Carries a spring's push to the sliding lock bar of a folding arm, and keeps that bar centred. Distances are measured rearward from the bar's axis in its forward position.

- Bar: 4 mm diameter, with a 2.5 mm cross hole through its middle.
- Spring: 6 mm outside, 0.7 mm wire. Its front end bears at 3.2 mm and its rear end at 21.5 mm.
- Behind it stands a fixed wall from 21.5 to 24.5 mm, with a 3 mm guide hole.
- The bar is drawn back by hand and must stop after 7.5 mm, before the spring closes up.
- Forces: spring 9 to 20 N; a hard pull of 100 N at the stop.
- The bar goes in sideways with the plunger already in place, held back.
- Greased, used outdoors; 800 a year.

One turned piece can push, guide and stop, so the lock needs no separate guide rod or stop. Stainless 303 turns cleanly and does not rust under the grease.

From the front:

- The nose is 2.46 mm across and 3.5 mm long. It fills most of the bar's hole, yet clears it when drawn back by under 4 mm, so the bar can enter sideways.
- A 6 mm collar, 1.2 mm thick, carries the spring.
- The 4.2 mm body runs inside the coil with 0.2 mm a side, and keeps it from buckling.
- The body ends 7.5 mm in front of the wall, which sets the travel. A 100 N pull on that shoulder's 6.8 mm² gives 15 MPa.
- The 2.9 mm tail is 12 mm long, and stays in its guide hole at both ends of the stroke.

The steps allow each length to be turned close to the collet.

CAD program (build123d, mm):

```python
"""Lock plunger. z runs rearward from the collar's front face, which lies 2 mm behind the bar's axis.
BAR_X and BRIDGE_X (the fixed wall) are measured outward from the arm's pivot."""

from build123d import *

BREAK = 0.3  # edge break and lead-in chamfer
BRIDGE_X = (-33.5, -30.5)
RUNNING = 0.04  # play taken off pins that turn or slide
BAR_X = -9
BAR_D = 4
LOCK_TRAVEL = 7.5
PLUNGER_D, PLUNGER_NOSE, TAIL_D, TAIL_L = 2.5, 3.5, 2.9, 12
COLLAR_D = 6
COLLAR_L = 1.2
PLUNGER_BODY_D = 4.2
SPRING_L = BAR_X - BAR_D / 2 - COLLAR_L - BRIDGE_X[1]


def outline(*corners):
    """A polygon of corners (x, y), or (x, y, radius) where they are rounded, given anticlockwise."""
    with BuildSketch() as sketch:
        Polygon(*[corner[:2] for corner in corners], align=None)
        for x, y, radius in (corner for corner in corners if len(corner) == 3):
            fillet(sketch.vertices().sort_by_distance((x, y, 0))[0], radius)
    return sketch.sketch


def plunger_profile():
    """Corners (radius, z) from the nose, which the spring holds in the bar, to the tail. The body's end is the lock's rear stop."""
    nose, stop = (PLUNGER_D - RUNNING) / 2, COLLAR_L + SPRING_L - LOCK_TRAVEL
    return [(nose - BREAK, -PLUNGER_NOSE), (nose, BREAK - PLUNGER_NOSE), (nose, 0), (COLLAR_D / 2, 0), (COLLAR_D / 2, COLLAR_L), (PLUNGER_BODY_D / 2, COLLAR_L),
            (PLUNGER_BODY_D / 2, stop), (TAIL_D / 2, stop), (TAIL_D / 2, stop + TAIL_L - BREAK), (TAIL_D / 2 - BREAK, stop + TAIL_L)]


profile = plunger_profile()
with BuildPart() as plunger:
    revolve(Plane.XZ * outline((0, profile[0][1]), *profile, (0, profile[-1][1])), Axis.Z)

result = plunger.part
```
